A band of switches and scanners runs round the cart above its lower body, on an aluminium floor. At the front and the rear, something has to hold that floor 52 mm above the steel top plate. Call the cart's middle x = 0, and measure y outward from there.

The top plate has M5 threads at x = ±220, y = 411. The floor has 5.5 mm holes at x = ±220, y = 440. It is open in the middle, up to y = 424. Scanners hang under it from y = 448 outward, at least 305 mm to the side of x = 0, and need a free view away from the cart. Similar supports along the sides have their upright sheets at x = ±314, ending at y = 423.5, and feet reaching in to ±290.

The floor is screwed down from above, with nothing reachable below. Someone may lean on the band: take 500 N at one screw. 400 a year.

Plate threads lie inside the floor's edge and floor holes outside it, so a Z section fits: foot inward, top flange outward. It is 2 mm DC01, laser cut, bent twice and powder coated.

The upright sheet stands at y = 424 to 426, just under the floor's inner edge and behind the scanners. Its foot screws remain reachable through the floor's opening until the lift's bed is fitted, which covers them. It is 628 mm long and so closes the end between the side supports. Foot and flange are shorter, 576 mm, which keeps the foot 2 mm clear of the side supports' feet and ends the flange 17 mm short of the scanners.

The foot is 24 mm wide with 5.5 mm holes. The flange reaches out 26 mm, and has 6.4 mm holes for self-clinching M5 nuts, since no spanner gets underneath.

500 N acts 14 mm from the upright, 7 N m. Spread over 100 mm of sheet, that is about 105 MPa in the bend, which the steel bears without a lasting set.

The model, in CadQuery:

```python
"""Neck end. y = 0 is the upright's outer face, 426 from the cart's middle, and y points inward, toward that middle; z = 0 lies on the top plate."""

import cadquery as cq

SIDES = (-1, 1)  # left, right
CLEAR = {3: 3.4, 4: 4.5, 5: 5.5, 6: 6.6, 8: 9, 10: 11, 12: 13.5}  # ISO 273 clearance holes
CLINCH_HOLE = {4: 5.4, 5: 6.4}
WALL_TOP = 330
TOP_T = 6
TOP_Z = WALL_TOP + TOP_T
WAIST_Z = 388
NECK_X = 314
NECK_T = 2
NECK_FOOT = 24
NECK_FLANGE = 26
NECK_SCREW_X = 220
NECK_SCREW_IN = 15
NECK_SCREW_OUT = 14

web = NECK_X
flanges = NECK_X - NECK_FOOT - 2
screw = NECK_SCREW_X

t, h = NECK_T, WAIST_Z - TOP_Z

# Z section: foot inward at the bottom, flange outward at the top
part = (
    cq.Workplane("YZ")
    .moveTo(0, 2 * t)
    .lineTo(0, h - 2 * t)
    .tangentArcPoint((-t, h - t), relative=False)
    .lineTo(-NECK_FLANGE, h - t)
    .lineTo(-NECK_FLANGE, h)
    .lineTo(-t, h)
    .tangentArcPoint((t, h - 2 * t), relative=False)
    .lineTo(t, 2 * t)
    .tangentArcPoint((2 * t, t), relative=False)
    .lineTo(NECK_FOOT, t)
    .lineTo(NECK_FOOT, 0)
    .lineTo(2 * t, 0)
    .tangentArcPoint((0, 2 * t), relative=False)
    .close()
    .extrude(flanges, both=True)
)

# The web runs on past the flanges at both ends
part = part.union(
    cq.Workplane("XY", origin=(0, 0, 2 * t)).box(2 * web, t, h - 4 * t, centered=(True, False, False))
)

top = cq.Workplane("XY", origin=(0, 0, h))
result = (
    part.copyWorkplane(top)
    .pushPoints([(side * screw, NECK_SCREW_IN) for side in SIDES])
    .hole(CLEAR[5])
    .copyWorkplane(top)
    .pushPoints([(side * screw, -NECK_SCREW_OUT) for side in SIDES])
    .hole(CLINCH_HOLE[5])
)
```
